Please design the mains-side winding of a small furnace transformer, one per machine, 20 machines a year.

It gets 230 V, 50 Hz, through a phase-angle controller and carries 13 A. The secondary has 9 turns and must give 19 V. The core's limb is 70 x 120 mm of electrical steel.

Datum is the limb's axis at half the window's height. You wind on a glass-cloth former, 74.2 x 130 outside with 5 mm corners and 105 high, which fills the window's height. The window reaches 35 from the limb, and the former uses 2.1 of that. Leave 18 for the insulating barrier and secondary that go over your winding. The barrier is also 105 high, and the secondary 95, centred like yours. Fan air passes the coil, and a thermal switch opens at 130 °C.

The turns follow from the secondary: 9 × 230 / 19 gives 109, and I take 108. That is 2.13 V a turn, and, with about 96% of the stacked limb's section iron, the flux density is 2.13 / (4.44 × 50 × 0.0084 × 0.96) = 1.19 T, which leaves room for the uneven wave of a phase-angle controller.

The window leaves 14.9 mm for the winding's thickness, and I use 14. The height is 95, which keeps 5 mm back from each end of former and barrier. Round the 2 mm barrier the creepage path is then 5 + 2 + 5 = 12 mm.

Each turn has 14 × 95 / 108 = 12.3 mm² of room. Even if only half of it is copper, 13 A makes 2.1 A/mm².

The coil is wound straight on the former, so its inside corners are 5 mm and its outside corners grow to 19. Varnish then binds the turns against hum.

The part in build123d (millimetres):

```python
"""Bottom primary."""

from build123d import *

BOTTOM_TX = (70, 120, -160)
FORMER_T = 2
BARRIER_T = 2
FORMER_PLAY, FORMER_R, COIL_MARGIN, COIL_CLEAR = 0.2, 3, 5, 1
CUT = Mode.SUBTRACT
COIL_LAYERS = ("former", "primary", "barrier", "secondary")


def coil_layer(tongue, layer):
    """From and to, out from the former's bore."""
    build, k = tongue // 4 - FORMER_T - COIL_CLEAR, COIL_LAYERS.index(layer)
    builds = (FORMER_T, build, BARRIER_T, build)
    return sum(builds[:k]), sum(builds[:k + 1])


def coil(tongue, stack, _, layer):
    inner, outer = coil_layer(tongue, layer)
    with BuildPart() as part:
        with BuildSketch():
            for out, mode in ((outer, Mode.ADD), (inner, CUT)):
                RectangleRounded(tongue + FORMER_PLAY + 2 * out, stack + 2 * (FORMER_R + out), FORMER_R + out, mode=mode)
        extrude(amount=0.75 * tongue - (COIL_MARGIN if layer in ("primary", "secondary") else 0), both=True)
    return part.part


result = coil(*BOTTOM_TX, 'primary')
```
